- Carries the chassis end of a pair of links that keep a pallet truck's lifting fork frame upright.
- Measured from the corner between deck top and bulkhead front: the link pin's axis is 100.5 mm ahead and 146.3 mm up, and runs across the truck.
- The pin is 20 mm and turns in a pressed-in bush, 23 mm outside and 10 mm long.
- The two link plates run either side of this part, with 14.3 mm between them.
- They pass back through a 40 mm wide opening in the bulkhead, which starts 72 mm above the deck, straight behind this part.
- Force at the pin: up to 4 kN, forwards or backwards.
- Deck and bulkhead are welded steel plate. Two per truck, 400 a year.

A pin held 146 mm above the deck and pushed fore and aft calls for a bracket with a long foot. I cut it by laser from 12.7 mm S355 plate and weld it to deck and bulkhead. That thickness holds the whole 10 mm bush and leaves 0.8 mm to each link.

The outline is drawn taut from a 26 mm radius round the pin to a foot 155 mm long. The foot reaches 55 mm ahead of the pin and back to the bulkhead. The rear edge climbs the bulkhead for 62 mm and stops 10 mm short of the links' opening.

At the foot, 4 kN x 146 mm = 584 N m on 51 cm³ is 11 MPa, so strength doesn't govern. The bush sees 4 kN on 20 x 10 mm, or 20 MPa. Its seat has 14.5 mm of steel round it and is reamed.

The model, in FreeCAD:

```python
"""Upper web. The origin is on the pin's axis, at one face of the plate: x runs back to the bulkhead, y up, z through the plate.
REAR, BULKHEAD_Y and ANCHOR_Y are measured back from the truck's steering axis, DECK_Z, DECK_TOP and LINK_Z up from the floor."""

import math
import FreeCAD as App
import Part
from FreeCAD import Vector

T12 = 12.7
T9 = 9.53
REAR = 220
DECK_Z = 281
DECK_TOP = DECK_Z + T12
BULKHEAD_Y = REAR - T9
BUSH_D = 23
ANCHOR_Y = 110
LINK_Z = 440


def tangent(point, r, side):
    """Where the line from point touches the circle of radius r round the origin; side is 1 for anticlockwise of the point, -1 for clockwise."""
    a = math.atan2(point.y, point.x) + side * math.acos(r / point.Length)
    return Vector(r * math.cos(a), r * math.sin(a), 0)


foot, back = DECK_TOP - LINK_Z, BULKHEAD_Y - ANCHOR_Y
r = 26
front_corner = Vector(-55, foot, 0)
back_corner = Vector(back, foot, 0)
back_top = Vector(back, foot + 62, 0)
start = tangent(front_corner, r, -1)
end = tangent(back_top, r, 1)

sides = Part.makePolygon([start, front_corner, back_corner, back_top, end])
lobe = Part.Arc(end, Vector(0, r, 0), start).toShape()
web = Part.Face(Part.Wire(sides.Edges + [lobe])).extrude(Vector(0, 0, T12))
web = web.cut(Part.makeCylinder(BUSH_D / 2, T12))

result = web
Part.show(result)
```
